A hand lever locks the tilt of a welding turntable by squeezing a fixed upright against the tilting head. Your part is the tension member between them, and it also stops the tilt at both ends of an arc slot.

All positions are from the upright's outer face, outward positive. The head's cheek lies from -23 to -13, with a 16 mm hole countersunk at 90° to 22 mm at its inner face. A 1 mm pocket in its outer face leaves metal to -14. A friction disc, 4 mm thick with a 17 mm bore, is bonded in it and reaches to the upright. Inside the cheek there is 4 mm of room. The upright lies from -10 to 0 and has a slot 17 mm wide. A loose washer, 12.5 mm bore and 3.5 mm thick, lies on it. The lever's M12 thread starts at 4 and must engage by 16 mm.

Normal pull is 9 kN, for 100 N on the lever. Expect 250 N from a rough user. Against a stop, the head pushes sideways with 4.2 kN. We build 400 machines a year.

A 250 N heave gives 22.5 kN. At the thread relief, 9.4 mm across, that is 324 N/mm² in tension, and about 420 with the thread's twist, which is more than mild steel should see. So the stud is turned from 42CrMo4, bought quenched and tempered, and blackened. In that state it yields at about 750 N/mm²; soft-annealed bar can yield near 420 and won't do.

A 22 mm conical head bears in the cheek's countersink and takes the pull. The 16.05 mm seat behind it is a press fit. It isn't needed for the pull, but it keeps the stud from turning and, with the head, holds it square against the sideways push at a stop. The head stands 0.5 mm proud of the cheek's inner face, well within the room.

Through the slot, the shank is 15.96 mm. It meets the slot's ends as a plain cylinder, so the stop never lands on threads. With 4.2 kN about 8 mm from the cheek, bending is near 85 N/mm².

The shoulder ends at -2, inside the slot. If it reached past the upright's face, the washer would land on the stud and the clamp would grip nothing. The M12 thread ends at 20, for the full 16 mm in the lever.

CAD program (CadQuery, mm):

```python
"""Clamp stud. Its head takes the lever's pull, and its plain shank meets the slot's ends."""

import cadquery as cq

PLATE = 5
FRAME_X = 110  # outer face of an upright
FRAME_GAP = 2 * (FRAME_X - 2 * PLATE)
SPIGOT_PLAY = 0.04
CLAMP_STUD = 16
DISC_T = 4
DISC_SUNK = 1
STUD_HEAD_D, STUD_PRESS = 22, 0.05  # countersunk on the cheek's inside
STUD_SHOULDER, STUD_RELIEF_D, STUD_RELIEF_W = -2, 9.4, 3  # the shoulder ends within the slot, so that the washer can only bear on the upright
CLAMP_WASHER = (12.5, 30, 3.5)
LEVER_THREAD = 12
LEVER_ENGAGED = 16
LEVER_INSERT_AT = 0.5
CHEEK_T = 10
CRADLE_RIGHT = FRAME_GAP / 2 - DISC_T + DISC_SUNK - CHEEK_T


def section_of(outline):
    """The half section of a round piece, from (diameter, z) corners."""
    return cq.Workplane("XZ").polyline([(d / 2, z) for d, z in outline]).close()


STUD_IN, STUD_OUT = CRADLE_RIGHT - FRAME_X, CLAMP_WASHER[2] + LEVER_INSERT_AT + LEVER_ENGAGED  # z = 0 is the upright's outer face
STUD_SEAT, STUD_SEAT_END = CLAMP_STUD + STUD_PRESS, STUD_IN + CHEEK_T - DISC_SUNK
STUD_OUTLINE = [(STUD_HEAD_D, STUD_IN - 0.5), (STUD_HEAD_D, STUD_IN), (STUD_SEAT, STUD_IN + (STUD_HEAD_D - STUD_SEAT) / 2), (STUD_SEAT, STUD_SEAT_END), (CLAMP_STUD - SPIGOT_PLAY, STUD_SEAT_END + 1),
                (CLAMP_STUD - SPIGOT_PLAY, STUD_SHOULDER - 0.5), (CLAMP_STUD - 1, STUD_SHOULDER), (LEVER_THREAD, STUD_SHOULDER), (LEVER_THREAD, STUD_OUT - 1.2), (LEVER_THREAD - 2.4, STUD_OUT)]

stud = section_of([(0, STUD_OUTLINE[0][1]), *STUD_OUTLINE, (0, STUD_OUT)]).revolve(360, (0, 0), (0, 1))

# the lever's thread runs out here
relief = (
    cq.Workplane("XY")
    .workplane(offset=STUD_SHOULDER)
    .circle(LEVER_THREAD / 2)
    .circle(STUD_RELIEF_D / 2)
    .extrude(STUD_RELIEF_W)
)

result = stud.cut(relief)
```
